Highest wall of the hood on a laboratory dryer. It covers mains terminals and cables, and people will lean on it.

- Its outer face is horizontal, and reaches from the rear face of the hood 200 mm forward. There it meets a wall, 12 mm thick, that falls away at 34 degrees.
- Polypropylene side walls stand 408 mm apart. Each has a rebate 2 mm deep and 12.25 mm high for this part's edge, and a rear upper corner rounded to 8 mm.
- The rear wall, 12 mm thick, ends 12 mm below the outer face.
- Two cable mounts hang from the underside on 2.9 mm tapping screws: 60 mm from the rear face and 10 mm left of the middle, and 70 mm from the rear face and 130 mm right of it.
- Load: 200 N in the middle.
- No spilt alcohol may get through.
- Quantity: 40 a year.

A lid over live terminals should have no opening, so this is one closed piece of 12 mm polypropylene sheet, 412 mm wide and 200 mm deep. It resists alcohol and can be hot-air welded along all four edges.

Leaning on it is no problem. Even if only the side walls carried it, 200 N in the middle would give 200 x 408 / 4 / (200 x 12² / 6) = 4.3 MPa, against a yield of about 30 MPa.

The width puts 2 mm of each edge into the side walls' rebates, which locate the sheet while it is welded. The front edge is sawn at 17 degrees, half the angle of the falling wall, so the two meet in a mitre. The rear upper edge is routed to an 8 mm radius and runs on from the rounded corners of the sides.

The two holes for the cable mounts are 2.2 mm, drilled 10 mm deep from below. They leave 2 mm of sheet above them, so nothing can leak in along a screw.

CAD program (CadQuery, mm):

```python
"""Hood top. The origin is in the middle of its front upper edge; y points to the rear, z up."""

import math
import cadquery as cq

PILOT, PILOT_DEPTH = {2.9: 2.2, 4.2: 3.3, 4.8: 3.7}, 10
HOOD_X, HOOD_Y, HOOD_T = 216, 370, 12
DECK_Z = 927
TOP_Z = 1047
SLOPE, FOOT_Y = 34, -8
HOOD_CORNER = 8
HOOD_INSIDE = HOOD_X - HOOD_T
REBATE_DEPTH = 2
HOOD_SPAN = 2 * (HOOD_INSIDE + REBATE_DEPTH)
SLOPE_L = (TOP_Z - DECK_Z) / math.sin(math.radians(SLOPE))
CREST_Y = FOOT_Y + SLOPE_L * math.cos(math.radians(SLOPE))
MITRE = HOOD_T * math.tan(math.radians(SLOPE / 2))
TOP_MOUNTS = ((-10, 310), (130, 300))

part = (
    cq.Workplane("YZ")
    .polyline([(MITRE, -HOOD_T), (HOOD_Y - CREST_Y, -HOOD_T), (HOOD_Y - CREST_Y, 0), (0, 0)])
    .close()
    .extrude(HOOD_SPAN / 2, both=True)
    .edges("|X and >Y and >Z")
    .fillet(HOOD_CORNER)
)

holes = (
    cq.Workplane("XY", origin=(0, -CREST_Y, -HOOD_T))
    .pushPoints(TOP_MOUNTS)
    .circle(PILOT[2.9] / 2)
    .extrude(PILOT_DEPTH)
)

result = part.cut(holes)
```
